A welded sheet-steel cover protects a tracked pump robot, and this part closes its front. Coordinates in mm are x back from the nose's foot, y from the centre plane, z above the ground; both sides are alike.

- The top sheet's front edge runs at x 17.5, z 456 out to y 334, then back to (102, 419, 470).
- The side sheet starts along (102, 419, 470), (108, 425, 448), (82, 399, 415) and (82, 399, 386).
- A sunken tray opens through the middle. Its edge runs from y 227 at z 414 to y 265 at the top.
- The track turns behind it between y 295 and 445, with an outer radius of 132 round x 130, z 238. Tensioning can bring it 12 further forward. Between its treads, from y 355 to 385, the belt is bare. It must not touch.
- All neighbours are 2 mm steel; the joints must be closed and flush.
- Light knocks, rain and mud; the welded cover is painted; 60 a year.

The front and both corners can be one sheet, which saves two welded seams that would need grinding. It is laser-cut from 2 mm DC01, like its neighbours, so the corner welds join equal thicknesses.

The front face leans back 9.5 degrees to meet the top sheet. Along a line from y 317 at the foot to y 334 at the top it is bent by about 46 degrees with a 2 mm inner radius, and the two cheeks run back at 45 degrees to the side sheets. The face is notched in the middle for the tray.

The lower edge lies at z 352. Carried straight on to the side sheet, it would run into the track beyond about y 380. From y 368 each cheek's edge therefore climbs to z 386 at y 399. With the track fully forward, the corner at y 368 clears the 132 radius by only 0.2 mm, but it lies over the bare strip, and the nearest tread stays more than 6 mm away.

Each side of the face has an oval grille, 84 x 44 mm, cut as a 2 mm slit with four 4 mm bridges and seventeen 5.5 mm holes.

CAD program (CadQuery, mm):

```python
"""Cover nose. The origin is on the ground in the centre plane, 996 mm behind the nose's foot: x here is the brief's x less 996."""

import math
import cadquery as cq

SIDES = (-1, 1)  # left, right
COVER_T = 2
COVER_R = 2
TAIL_X = 138
TAIL_Z = 543
TAIL_SLOPE = 2.5
CROWN_X = -380
CROWN_R = 4800
NOSE_X, NOSE_Z, NOSE_LEAN, NOSE_HALF, CHEEK_FOOT, HEM_Z = -996, 352, 9.5, 317, 368, 386
CREASE = [(-889, 425, 448), (-108, 410, 431)]
SHOULDER_TOP = (-119, 383, 532)
SKIRT_FRONT, SKIRT_REAR_Y, HEM_REAR_X = (-915, 399, 415), 393, -154
RECESS_FLOOR, RECESS_HALF, RECESS_TOP = [(-986, 414), (-671, 449)], (227, 222), (-628, 266)
OVAL_Y, OVAL_Z, OVAL, OVAL_TILT, OVAL_SLIT, OVAL_BRIDGE, OVAL_HOLE = 277, 407, (42, 22), 25, 2, 4, 5.5
OVAL_HOLES = [(10.5 * k, 0) for k in range(-3, 4)] + [(a, s * b) for a, b in ((-24, 9), (-12.5, 12.5), (0, 13.5), (12.5, 12.5), (24, 9)) for s in SIDES]


def sin(a):
    return math.sin(math.radians(a))


def cos(a):
    return math.cos(math.radians(a))


def tan(a):
    return math.tan(math.radians(a))


def plane(a, b, c):
    """The plane through three points."""
    a, b, c = cq.Vector(a), cq.Vector(b), cq.Vector(c)
    return cq.Plane(a, normal=(b - a).cross(c - a))


def crosswise(a, b):
    """The plane along y through two points (x, z)."""
    return plane((a[0], 0, a[1]), (b[0], 0, b[1]), (b[0], 1, b[1]))


def level(z):
    return cq.Plane((0, 0, z), normal=(0, 0, 1))


def meet(*planes):
    (a, b, c), (u, v, w) = [p.zDir for p in planes], [p.zDir.dot(p.origin) for p in planes]
    return (b.cross(c) * u + c.cross(a) * v + a.cross(b) * w) / a.dot(b.cross(c))


def other(point):
    """The same point on the left side."""
    return cq.Vector(point.x, -point.y, point.z)


def set_back(corner, toward, into, back):
    """The point on the edge from corner to toward that lies back from the fold line."""
    edge = toward - corner
    return corner + edge * (back / edge.dot(into))


def sheet(facet, corners):
    """A flat piece of the cover, its thickness along the plane's normal."""
    return cq.Workplane(facet).polyline([facet.toLocalCoords(p) for p in corners]).close().extrude(COVER_T)


CROWN_Z = TAIL_Z - (TAIL_X - CROWN_X) * tan(TAIL_SLOPE)
CROWN_AT = (CROWN_X + CROWN_R * sin(TAIL_SLOPE), CROWN_Z - CROWN_R * cos(TAIL_SLOPE))


def crown(x):
    """The height of the top sheet's underside: straight at the rear, rolled toward the nose."""
    return CROWN_Z + (x - CROWN_X) * tan(TAIL_SLOPE) if x > CROWN_X else CROWN_AT[1] + math.sqrt(CROWN_R ** 2 - (x - CROWN_AT[0]) ** 2)


def under_crown(p, q):
    point = meet(p, q, level(TAIL_Z))
    for _ in range(12):
        point = meet(p, q, level(crown(point.x)))
    return point


NOSE = cq.Plane((NOSE_X, 0, NOSE_Z), xDir=(0, -1, 0), normal=(-cos(NOSE_LEAN), 0, sin(NOSE_LEAN)))
CHEEK = cq.Plane((NOSE_X, NOSE_HALF, NOSE_Z), normal=(-1, 1, 0))
FLANK = plane(*CREASE, SHOULDER_TOP)
UNDERCUT = plane(*CREASE, SKIRT_FRONT)
SKIRT = plane(SKIRT_FRONT, (HEM_REAR_X, SKIRT_REAR_Y, 0), (HEM_REAR_X, SKIRT_REAR_Y, 1))
TRAY_FLOOR = crosswise(*RECESS_FLOOR)
TRAY_TOP = cq.Vector(*RECESS_TOP, crown(RECESS_TOP[0]))
TRAY_SIDE = plane(*[(x, y, z) for (x, z), y in zip(RECESS_FLOOR, RECESS_HALF)], TRAY_TOP)
NOSE_TOP, CHEEK_TOP = under_crown(NOSE, CHEEK), under_crown(CHEEK, FLANK)
TRAY_LIP, TRAY_SILL = under_crown(NOSE, TRAY_SIDE), meet(NOSE, TRAY_SIDE, TRAY_FLOOR)
CHEEK_EDGE = [meet(CHEEK, SKIRT, level(HEM_Z)), meet(CHEEK, SKIRT, UNDERCUT), meet(CHEEK, FLANK, UNDERCUT)]

foot = meet(NOSE, CHEEK, level(NOSE_Z))
cheek_foot = meet(CHEEK, level(NOSE_Z), cq.Plane((0, CHEEK_FOOT, 0), normal=(0, 1, 0)))

# the fold between nose and cheek: both sheets stop where the bend begins
along = (NOSE_TOP - foot).normalized()
into_nose, into_cheek = along.cross(NOSE.zDir), CHEEK.zDir.cross(along)
angle = math.degrees(CHEEK.zDir.getAngle(NOSE.zDir))
back = COVER_R * tan(angle / 2)
nose_fold = [set_back(NOSE_TOP, TRAY_LIP, into_nose, back), set_back(foot, other(foot), into_nose, back)]
cheek_fold = [set_back(NOSE_TOP, CHEEK_TOP, into_cheek, back), set_back(foot, cheek_foot, into_cheek, back)]

face = [TRAY_SILL, TRAY_LIP, *nose_fold]
cheek = [cheek_fold[1], cheek_foot, *CHEEK_EDGE, CHEEK_TOP, cheek_fold[0]]

# the bend is as long as the stretch that both sheets share
low = max((fold[1] - foot).dot(along) for fold in (nose_fold, cheek_fold))
high = min((fold[0] - foot).dot(along) for fold in (nose_fold, cheek_fold))
bend = (
    cq.Workplane(cq.Plane(foot + into_cheek * back + along * low, xDir=along, normal=along.cross(CHEEK.zDir)))
    .rect(high - low, COVER_T, centered=False)
    .revolve(angle, (0, -COVER_R), (1, -COVER_R))
)

side = sheet(CHEEK, cheek).union(bend)
nose = sheet(NOSE, face + [other(p) for p in reversed(face)]).union(side).union(side.mirror("XZ"))

# a grille that hangs on four bridges
oval = (
    cq.Sketch()
    .ellipse(*OVAL)
    .ellipse(OVAL[0] - OVAL_SLIT, OVAL[1] - OVAL_SLIT, mode="s")
    .rect(3 * OVAL[0], OVAL_BRIDGE, mode="s")
    .rect(OVAL_BRIDGE, 3 * OVAL[1], mode="s")
    .push(OVAL_HOLES)
    .circle(OVAL_HOLE / 2)
    .reset()
)
for s in SIDES:
    nose = nose.cut(
        cq.Workplane(NOSE)
        .transformed(offset=(s * OVAL_Y, (OVAL_Z - NOSE_Z) / cos(NOSE_LEAN), 0), rotate=(0, 0, 90 - s * OVAL_TILT))
        .placeSketch(oval)
        .extrude(2 * COVER_T, both=True)
    )

result = nose
```
